Purified gas comes back down the middle of a clear filter cartridge through this tube. The tube also holds two colour indicators, 21 and 20 mm long, which the user must be able to read from outside, and about 3 mL of drying granules above them.

Heights are from the floor of the socket where it stands. The socket is 7.2 mm in bore and 6.5 mm deep, with a 7 x 1.5 O-ring centred at 4 mm. At the top, a nest 7.3 mm in bore centres the tube from 221 mm and stops it at 224 mm; leave 1 mm of end play. A porous disc with a 6.8 mm hole grips it part of the way up. Filter granules surround the tube, so every square millimetre it takes is lost to them. Pressure is the same inside and out. The gas must pick up neither water nor vapours from the wall.

Clear, and with nothing to give off or let through: that points to glass. Clear plastic tube would pass water vapour into gas that has already been dried. I cut it from drawn borosilicate tube, 7 mm outside and 5 mm inside, a stock size that needs no tooling.

With equal pressure on both sides, the 1 mm wall only has to survive handling. The 5 mm bore has a section of 19.6 mm², so the granules above the indicators take about 150 mm of length. The tube takes 38 mm² from the bed around it.

The length is 223 mm, which leaves the 1 mm of play under the stop. At the low end of that play the top still stands 2 mm inside its nest.

The lower end is ground to a bevel, from 6.1 mm to the full 7 mm over 1 mm, so that the cut edge does not nick the O-ring when the tube is pushed in.

CAD program (build123d, mm):

```python
"""Centre tube."""

from build123d import *

FLANGE_H = 4
TUBE_Z = 27
NEST_TOP = 247
TUBE_D, TUBE_BORE = 7, 5
TUBE_END_D, TUBE_BEVEL_H = 6.1, 1  # ground, so that the cut end spares its O-ring
TUBE_END_PLAY = 1
TUBE_L = FLANGE_H + NEST_TOP - TUBE_END_PLAY - TUBE_Z  # it runs on up through the beds


def turned(*outline):
    """A solid of revolution about z, from (diameter, height) corners."""
    with BuildPart() as body:
        with BuildSketch(Plane.XZ):
            with BuildLine():
                Polyline([(d / 2, z) for d, z in outline], close=True)
            make_face()
        revolve(axis=Axis.Z)
    return body.part


result = turned((TUBE_BORE, 0), (TUBE_END_D, 0), (TUBE_D, TUBE_BEVEL_H), (TUBE_D, TUBE_L), (TUBE_BORE, TUBE_L))
```
